Datum: screw axis x = 0, z = 0 at the joint with the slider's rear housing, y = 0, rearward positive; mm.

- Encloses a belt drive and carries the motor. Pulleys 21 across turn at x 0 and x 64, from y 9 to 23.5.
- Rear housing: M3 at (±18.5, 10) and (±8.8, -18). A turned rim, 33.96 across, stands from y 0.7 to 4.7 and sets the axis.
- Pulley holder on the front face: M3 at x 64 ±7.5, z ±17, with a 20.6 hub reaching y 4.5. It must shift 5 toward the screw and 0.5 away, to tension the belt.
- Machine bracket, flat: M4 on 37 x 41 about the screw axis.
- Cover sheet, 1 thick: M3 at (-21.3, 0), (85.3, 0), (32, ±20.3).
- Loads: 30 N of belt pull; a motor unit of about 0.8 kg, centred 80 ahead of the joint.
- Room: z -25 to 30, and up to y 35.
- Quantity: 6,000 a year.

A deep open box with bosses and slots is a natural die casting, here in A380. It opens to the rear, so the belt can be laid on after the case is mounted.

The floor is 3 mm thick and the walls are 2 mm at the rim, thickening inward with the draft. The motor unit's weight is a moment of 0.8 x 9.81 x 80 = 630 N mm. Over bolts 34 mm apart that adds about 18 N, so the floor is lightly loaded.

A 34 mm bore fits over the turned rim and fixes the case to the screw's axis. The floor has cast slots with 5.5 mm of travel for the pulley holder's hub and bolts. They need no machining, because the belt's tension sets the position.

The four M4 threads sit in pads that rise 1.5 mm above the rim. With a 1 mm cover they stand 0.5 mm proud, so a flat bracket touches only the pads. Pads, joint face and pilot bore are machined.

CAD program (build123d, mm):

```python
"""Belt case."""

from build123d import *

PITCH = {2: 0.4, 2.5: 0.45, 3: 0.5, 4: 0.7}
CLEAR = {2: 2.4, 2.5: 2.9, 3: 3.4}
LEAD_IN = 0.4  # chamfer at the mouth of each seat
STOCK = 0.4  # left on a casting where it is machined
MOTOR_X = 64
RETAINER_D = 34
CASE_SCREWS = [(-18.5, 10), (18.5, 10), (-8.8, -18), (8.8, -18)]
CASE_T = 25
CASE_END = 25.5
CASE_HALF = 24.5
CASE_R = 2.5
CASE_WALL = 2
CASE_FLOOR = 3
FOOT_IN, FOOT_OUT, FOOT_Z, FOOT_H = 13.5, 23.5, 17, 1.5  # four pads for mounting from behind, proud of the cover and its screws
FOOT_HOLES, FOOT_TAP = [(x, z) for x in (-18.5, 18.5) for z in (-20.5, 20.5)], 8
LID_SCREWS, LID_TAP = [(-21.3, 0), (MOTOR_X + 21.3, 0), (MOTOR_X / 2, -20.3), (MOTOR_X / 2, 20.3)], 6
LID_MOUTH = 4
BOLTS = [(x, z) for x in (-7.5, 7.5) for z in (-17, 17)]
SLIDE_IN, SLIDE_OUT, HUB_WAY = 5, 0.5, 23  # tensioning travel; slid in, 182 of the belt's 184 reach over a flange
REAR = (0, 1, 0)
FRONT = (0, -1, 0)


def across(y):
    """The plane square to the y axis, at y."""
    return Plane.XZ.offset(-y)


def facing(side, y, spots=((0, 0),), x=0, z=0):
    """Places at y whose own z points to the rear (1) or to the front (-1)."""
    return [Location((x + u, y, z + v), (-90 * side, 0, 0)) for u, v in spots]


def outline(corners):
    with BuildSketch() as shape:
        Polygon(*[c[:2] for c in corners], align=None)
        for x, y, radius in corners:
            if radius:
                fillet(shape.vertices().sort_by_distance((x, y, 0))[0], radius)
    return shape.sketch


def over_and_under(half):
    return [*half, *[(x, -z, r) for x, z, r in half[::-1]]]


def oblong(x0, x1, z0, z1, r):
    return outline([(x0, z0, r), (x1, z0, r), (x1, z1, r), (x0, z1, r)])


def disc(d, x=0, z=0):
    with BuildSketch() as shape:
        with Locations((x, z)):
            Circle(d / 2)
    return shape.sketch


def turned(profile):
    """A body of revolution about z from (diameter, z) corners."""
    with BuildPart() as body:
        revolve(Plane.XZ * outline([(d / 2, z, 0) for d, z in profile]), Axis.Z)
    return body.part


def drilled_depth(d, depth):
    return depth + 2 * PITCH[d]


def tapped(d, depth):
    """The room of a blind thread and of its drill, down from z = 0."""
    core, deep = d - PITCH[d], drilled_depth(d, depth)
    return turned([(0, 0), (d, 0), (d, -depth), (core, -depth), (core, -deep), (0, -deep)])


def seat(d, depth, edge=LEAD_IN):
    """The room of a bore with its lead-in, down from z = 0."""
    return turned([(0, 0), (d + 2 * edge, 0), (d, -edge), (d, -depth), (0, -depth)])


def sink(d):
    """The room of a 90 degree countersink, down from z = 0."""
    return turned([(0, 0), (d, 0), (0, -d / 2)])


def cored(section, y, way, depth, draft, radius=0.8):
    """A drafted pocket or boss that starts at y, with its far edge rounded."""
    with BuildPart() as core:
        extrude(across(y) * section, amount=depth, dir=way, taper=draft)
        if radius:
            fillet(core.faces().sort_by(Axis((0, 0, 0), way))[-1].edges(), radius)
    return core.part


def slots(spots, width):
    """Slots in which the pulley holder slides to tension the belt."""
    with BuildSketch() as shape:
        with Locations(*[(MOTOR_X + x + (SLIDE_OUT - SLIDE_IN) / 2, z) for x, z in spots]):
            SlotCenterToCenter(SLIDE_IN + SLIDE_OUT, width)
    return shape.sketch


def cast_belt_case():
    left, right, top, mid, boss = CASE_WALL - CASE_END, MOTOR_X + CASE_END - CASE_WALL, CASE_HALF - CASE_WALL, MOTOR_X / 2, 3.2
    near, far, low = LID_SCREWS[0][0] + 3, LID_SCREWS[1][0] - 3, LID_SCREWS[3][1] - boss
    room = outline(over_and_under([(near, boss, 3), (left, boss, 1.8), (left, FOOT_Z, 1.8), (-FOOT_IN, FOOT_Z, 3), (-FOOT_IN, top, 1.8), (FOOT_IN, top, 1.8), (FOOT_IN, FOOT_Z, 3),
                                   (FOOT_OUT, FOOT_Z, 3), (FOOT_OUT, top, 1.8), (mid - boss, top, 1.8), (mid - boss, low, 3), (mid + boss, low, 3), (mid + boss, top, 1.8),
                                   (right, top, 1.8), (right, boss, 1.8), (far, boss, 3)]))
    feet = [[(-CASE_END, FOOT_Z, 0), (-FOOT_IN, FOOT_Z, 3), (-FOOT_IN, CASE_HALF, 0), (-CASE_END, CASE_HALF, CASE_R)], [(FOOT_IN, FOOT_Z, 3), (FOOT_OUT, FOOT_Z, 3), (FOOT_OUT, CASE_HALF, 0), (FOOT_IN, CASE_HALF, 0)]]
    with BuildPart() as casting:
        add(cored(oblong(-CASE_END, MOTOR_X + CASE_END, -CASE_HALF, CASE_HALF, CASE_R), CASE_T, FRONT, CASE_T + STOCK, 1, 1.4))
        add(cored(room, CASE_T, FRONT, CASE_T - CASE_FLOOR, 2.1), mode=Mode.SUBTRACT)
        add([cored(outline([(x, side * z, r) for x, z, r in foot]), CASE_T, REAR, FOOT_H + STOCK, 5, 0) for foot in feet for side in (-1, 1)])
        leads = [cored(disc(3.2, *spot), CASE_T + FOOT_H + STOCK, FRONT, 7, 3.6, 0) for spot in FOOT_HOLES]
        ways = (disc(RETAINER_D - 1.5 * STOCK), slots([(0, 0)], HUB_WAY + 0.6), *slots(BOLTS, CLEAR[3] + 0.6).faces())
        add(leads + [cored(section, CASE_FLOOR, FRONT, CASE_FLOOR + STOCK, 5.2, 0) for section in ways], mode=Mode.SUBTRACT)
    return casting.part


with BuildPart() as case:
    add(cast_belt_case())
    split(bisect_by=across(0), keep=Keep.BOTTOM)
    split(bisect_by=across(CASE_T + FOOT_H))
    with Locations(*facing(-1, 0)):
        add(seat(RETAINER_D, CASE_FLOOR + 1), mode=Mode.SUBTRACT)
    with Locations(*facing(-1, 0, CASE_SCREWS)):
        Hole(CLEAR[3] / 2, CASE_FLOOR)
    with Locations(*facing(1, CASE_T, LID_SCREWS)):
        add(tapped(3, LID_TAP), mode=Mode.SUBTRACT)
        add(sink(LID_MOUTH), mode=Mode.SUBTRACT)
    with Locations(*facing(1, CASE_T + FOOT_H, FOOT_HOLES)):
        add(tapped(4, FOOT_TAP), mode=Mode.SUBTRACT)

result = case.part
```
